This part joins a servo to the turntable of a small robot arm. It centres the turntable's bearing on the servo and passes on the drive. Heights count upward from the underside of the bearing, on its axis.

- Bearing: bore 75 mm, height 10 mm; the inner race is 3 mm thick and is to be clamped.
- Below: a servo horn, 19.8 mm across, top face at −1, with four M2.5 threads on a 14 mm circle. It slides on its spline and can't carry weight.
- Above: a flat plate at +10, 1.5 mm thick, held by four M4 × 8 screws on a 69 mm circle.
- A fixed ring of 84 mm bore surrounds the part just below the bearing.
- Two leads pass through a grommet made for a 13 mm hole in 3 mm material, 18.5 mm behind the axis.
- Torque 1.67 N m at stall, tilting moment 2.45 N m when the arm's shoulder servo stalls; 2,000 a year.

Bearing and horn must share one axis, so this is a turned piece, in 6061 bar. The seat is 74.98 mm for the 75 mm bore, and a 19.85 mm recess, 1.5 mm deep, centres the horn.

A flange, 79 mm across and 2.5 mm thick, carries the inner race and clears the fixed ring by 2.5 mm. The seat stands 9.7 mm high. That is 0.3 mm less than the bearing's nominal height, to let the plate above clamp the race and not the seat. A seat only 0.1 mm short isn't enough: a bearing of normal grade may be 0.15 mm under size, and at 9.85 mm a 9.9 mm seat stands 0.05 mm proud and leaves the race loose. At 9.7 mm the seat stays 0.15 mm below even that race.

A 62 mm pocket takes out weight and leaves a rim about 6.5 mm wide. The M4 threads run 8 mm deep in it, with 1 mm of wall outside them and 1.5 mm inside.

The floor is 3 mm thick, to suit the grommet, and 1.5 mm over the horn. At stall each horn screw sees 1,670 / (4 × 7) = 60 N.

CAD program (FreeCAD, mm):

```python
"""Lower disc. It centres the bearing's inner ring on the base servo's horn; z = 0 is the shoulder under the ring."""

import math
import FreeCAD as App
import Part
from FreeCAD import Vector

M25_HOLE = 2.9
DISC_D, DISC_SCREW_R = 79, 34.5
BEARING_SEAT_D, BEARING_SEAT_H, LEAD_IN = 74.98, 9.7, 0.4  # the lower disc's seat for the 6815, 0.3 short of its nominal height, so that the plate above clamps even a ring 0.15 under size
DISC_FLANGE_T, DISC_FLOOR_T, DISC_POCKET_D, DISC_EYE, DISC_THREAD_L = 2.5, 3, 62, 8, 8
HORN_SEAT_D, HORN_SEAT_H = 19.85, 1.5  # centres a 25T disc horn
LEAD_X = -18.5
LEAD_HOLE = 13
HORN_PCD = 14


def on_circle(d, first=0, count=4):
    return [(d / 2 * math.cos(a), d / 2 * math.sin(a)) for a in (math.radians(first + 360 * k / count) for k in range(count))]


DISC_SCREWS = on_circle(2 * DISC_SCREW_R)


def holes(rows, z, height):
    return [Part.makeCylinder(d / 2, height, Vector(x, y, z)) for x, y, d in rows]


seat, recess, floor = BEARING_SEAT_D / 2, HORN_SEAT_D / 2, DISC_FLOOR_T - DISC_FLANGE_T
pocket = DISC_POCKET_D / 2
section = [
    (DISC_EYE / 2, HORN_SEAT_H - DISC_FLANGE_T),
    (recess, HORN_SEAT_H - DISC_FLANGE_T),
    (recess, -DISC_FLANGE_T + LEAD_IN),
    (recess + LEAD_IN, -DISC_FLANGE_T),
    (DISC_D / 2 - LEAD_IN, -DISC_FLANGE_T),
    (DISC_D / 2, -DISC_FLANGE_T + LEAD_IN),
    (DISC_D / 2, 0),
    (seat, 0),
    (seat, BEARING_SEAT_H - LEAD_IN),
    (seat - LEAD_IN, BEARING_SEAT_H),
    (pocket + LEAD_IN, BEARING_SEAT_H),
    (pocket, BEARING_SEAT_H - LEAD_IN),
    (pocket, floor),
    (DISC_EYE / 2, floor),
]
profile = Part.makePolygon([Vector(x, 0, z) for x, z in section + section[:1]])
part = Part.Face(profile).revolve(Vector(0, 0, 0), Vector(0, 0, 1), 360)

part = part.cut(holes([(x, y, 4) for x, y in DISC_SCREWS], BEARING_SEAT_H - DISC_THREAD_L, DISC_THREAD_L + 1))
part = part.cut(holes([(x, y, 3.3) for x, y in DISC_SCREWS], -DISC_FLANGE_T - 1, DISC_FLANGE_T + BEARING_SEAT_H + 2))
part = part.cut(holes([(*p, M25_HOLE) for p in on_circle(HORN_PCD)] + [(LEAD_X, 0, LEAD_HOLE)], -DISC_FLOOR_T, 2 * DISC_FLOOR_T))

result = part
Part.show(result)
```
